Inside a square column, a sliding square post comes down to its lowest position and has to land on something solid. Two of these parts, one under each of two opposite post walls, stand on the column's foot plate. The post is 114.3 mm square with 4.76 mm walls, and its lower end must stop 49.2 mm above the plate. If someone leans on the machine, 2.6 kN comes down on the pair. The part also anchors two cables, 7.3 and 8.5 mm thick, which start to coil upward here inside the post; a clamp 20 mm wide with one M5 screw grips the thicker one and earths its screen. Keep within 50 mm either side of the wall's middle. It is dry indoors, and 600 are needed a year.

The load is small: 1.3 kN on each piece. What matters is a firm edge under the post's wall and somewhere to tie cables, so a flat plate on edge does both. It is laser cut from 6.35 mm S235 and welded to the foot plate. That is 1.6 mm thicker than the post's wall, so the wall lands fully on it when centred.

The plate is 60 mm long and 49.2 mm high. Two slots of 22 x 6 mm, 12 and 29 mm above the foot, let cable ties pass round the plate. The thicker cable's tie goes through both. The thinner cable lies 40 mm above the foot, so its tie goes through the upper slot and over the top edge, where the post would land on it and crush it. So the top edge has a notch for that tie, 8 mm wide and 3 mm deep, above the middle of the slots. A tie of 4.8 x 1.3 mm lies in it with 1.7 mm to spare under the post, and the wall still lands on 52 mm. Beside them an M5 thread takes the clamp's screw, and the plate runs 38 mm out on that side so that the clamp lies wholly on it. At the upper slot about 235 mm² of steel is left, which gives 1,300 / 235 = 6 MPa.

The part in build123d (millimetres):

```python
"""Post stop. The post lands on two of them; the cables are tied through the slots, and the motor cable's screen is clamped to a patch left bare. z is the height above the floor: the foot plate's top, on which the part stands, is z = 179.1"""

from build123d import *

T6 = 6.35
T13 = 12.7
T19 = 19.05
DECK = 141
DECK_TOP = DECK + T19
FOOT_TOP = DECK_TOP + T19
SHAFT_Z = 935
YOKE_DROP = 218
THRUST_H = 4
DISC_TOP = SHAFT_Z - YOKE_DROP - THRUST_H
POST_TOP, POST_L = DISC_TOP - T13, 469
LIFT_DOWN = 3
TIE_SLOTS = (191, 208)
TIE_NOTCH_W, TIE_NOTCH_DEPTH = 8, 3
CLIP_EAR = 8.5
MOTOR_CABLE, FOOT_CLAMP_X = 8.5, 27
EAST = (1, 0, 0)
NORTH = (0, 1, 0)
SOUTH = (0, -1, 0)
HUNG = (Align.CENTER, Align.CENTER, Align.MAX)


def frame(origin, x, z):
    return Plane(origin, x_dir=x, z_dir=z).location


def brick(x, y, z, mode=Mode.ADD):
    """A block between two limits on each axis."""
    with Locations((min(x), min(y), min(z))):
        Box(abs(x[1] - x[0]), abs(y[1] - y[0]), abs(z[1] - z[0]), align=Align.MIN, mode=mode)


def holes(d, depth, places):
    with Locations(*places):
        Cylinder(d / 2, depth, align=HUNG, mode=Mode.SUBTRACT)


def slots(length, width, depth, places):
    with BuildSketch() as slot:
        SlotOverall(length, width)
    extrude([face for place in places for face in (place * slot.sketch).faces()], -depth, mode=Mode.SUBTRACT)


def clamp_ear(place, bore, lift=0):
    return place * Pos(0, bore / 2 + CLIP_EAR, lift)


def foot_clamp():
    """On a post stop's inner face."""
    return frame((FOOT_CLAMP_X, -T6 / 2, sum(TIE_SLOTS) / 2), EAST, SOUTH)


with BuildPart() as stop:
    top = POST_TOP - POST_L - LIFT_DOWN
    brick((-22, FOOT_CLAMP_X + 11), (-T6 / 2, T6 / 2), (FOOT_TOP, top))
    brick((-TIE_NOTCH_W / 2, TIE_NOTCH_W / 2), (-T6, T6), (top - TIE_NOTCH_DEPTH, top + 1), Mode.SUBTRACT)  # keeps the thinner cable's tie clear of the post
    slots(22, 6, T6, [frame((0, T6 / 2, z), EAST, NORTH) for z in TIE_SLOTS])
    holes(5, T6, [clamp_ear(foot_clamp(), MOTOR_CABLE)])

result = stop.part
```
